- Sits in the lower rear corner of a desk's drawer box and fixes the box to a steel stretcher below.
- The stretcher's upper face is 50 mm wide and slopes at 52° to the floor. Two M6 bolts come up square through it, 300 mm apart about the box's middle, and reach 14 mm into the rail.
- Each bolt enters a screw-in insert, 12 mm across and 12 mm long, for a 9.5 mm hole.
- Datum: the box's rear face and underside. The back panel, 15 mm thick, stands on the rail 50 mm up; the bottom panel, 15 mm thick, butts against it 40 mm in.
- Side walls take its ends, 420 mm apart.
- The box's right side is also held, by two M6 bolts through a leg of the desk: 250 mm forward of the rear face and 39 mm up, and 324 mm forward and 133 mm up. They carry the box's front, so the rail's bolts need not do so alone.
- The drawer, with 9 kg in it, pulled out 245 mm and leaned on with 200 N at its front, tries to lift this part off the stretcher.
- The drawer's rear end stays 55 mm from the rear face.
- Painted white, indoors; 300 a year.

Everything here hangs on two threads in wood, close to sloping edges. Beech holds a screw-in insert much better than MDF does, so the rail is solid beech, lacquered white like the box.

Its outer bevel is 50 mm wide at 52° and lies fully on the stretcher's face. A 15 mm flat on top carries the back panel, and a 15 mm upright face meets the bottom panel, so both glue joints are full width. The inner face slopes too, which leaves 17 mm of wood along each bolt: 12 mm for the insert and 5 mm behind it. The 9.5 mm holes go right through, so the bolt tip, 2 mm past the insert, does not bottom.

The section is constant. The shop planes and saws a bevelled strip, cuts it to 420 mm and drills two holes square to the bevel, 300 mm apart.

The part in FreeCAD (millimetres):

```python
"""Corner rail."""

from math import cos, radians, sin

import FreeCAD as App
import Part
from FreeCAD import Vector

TUBE_W = 50
SLOPE = 52  # of the stretcher's upper face, to the floor
SIN = sin(radians(SLOPE))
COS = cos(radians(SLOPE))
BOX_W = 430
BOARD = 15
REBATE = 10
PANEL_L = BOX_W - 2 * (BOARD - REBATE)
BEVEL_X, BEVEL_Z = TUBE_W * COS, TUBE_W * SIN
RAIL_W, RAIL_H = 40, 50  # corner rail behind the bevel
MOUNTS = (-150, 150)  # rail bolts, from the box's middle
BEECH_PILOT = 9.5
RAIL_SECTION = [(0, RAIL_H), (0, BEVEL_Z), (BEVEL_X, 0), (RAIL_W, 0), (RAIL_W, BOARD), (BOARD, RAIL_H)]

points = [Vector(x, -PANEL_L / 2, z) for x, z in RAIL_SECTION]
section = Part.Face(Part.makePolygon(points + points[:1]))
rail = section.extrude(Vector(0, PANEL_L, 0))

holes = [
    Part.makeCylinder(
        BEECH_PILOT / 2,
        RAIL_W + RAIL_H,
        Vector(BEVEL_X / 2, y, BEVEL_Z / 2),
        Vector(SIN, 0, COS),
    )
    for y in MOUNTS
]

result = rail.cut(holes)
Part.show(result)
```
